On deck, a 60 kg lander rests on two loose stands, each with a shelf along both sides. This is the shelf; 24 are needed a year. Salt spray and a rolling ship are normal.

Datum: inner face of the stand's upright stainless side sheet; x inward.

- The side sheet is 1.5 thick and 340 long. At each end it has a post, folded inward to x = 48.5, whose top edge carries the shelf.
- The lander's rail lies lengthwise over x = 15.5 to 40.5.
- A glued rubber strip, 340 x 44 x 5, lies between rail and shelf, from x = 3 to 47.
- Load: a quarter of the lander, doubled for the ship's motion, 60/4 x 2 x 9.81 = 294 N, spread along the rail.

I fold the shelf from 1.5 mm 304, the same thickness as the sheet it is welded to, so the weld heats both alike.

The flat is 53 wide and 340 long. That holds the rubber strip and reaches 4.5 mm past the posts, so a lip can turn down in front of them. The lip does the work. Taken as spanning post to post by itself, the shelf sees 294 x 0.337/8 = 12.4 N m. A flat strip has a section modulus of only 20 mm³ and would reach over 600 MPa. With the lip dropping to 18 mm it is about 139 mm³ and 90 MPa, against 205 at yield.

The lip also turns the raw edge away from hands, and its underside stays open to drain. One bend, no holes.

The model, in CadQuery:

```python
"""Stand ledge. y runs inward from the side sheet's inner face (the brief's x), x runs along the rail from mid-length, and the top of the flat is z = 0."""

import cadquery as cq

STAND_L = 340
STAND_T = 1.5
STAND_BEND = 1.5
LEDGE_W = 53
LEDGE_DROP = 18

t = STAND_T
outer = STAND_BEND + t

result = (
    cq.Workplane("YZ")
    .moveTo(0, 0)
    .lineTo(LEDGE_W - outer, 0)
    .tangentArcPoint((outer, -outer))
    .lineTo(LEDGE_W, -LEDGE_DROP)
    .lineTo(LEDGE_W - t, -LEDGE_DROP)
    .lineTo(LEDGE_W - t, -outer)
    .tangentArcPoint((-STAND_BEND, STAND_BEND))
    .lineTo(0, -t)
    .close()
    .extrude(STAND_L / 2, both=True)
)
```
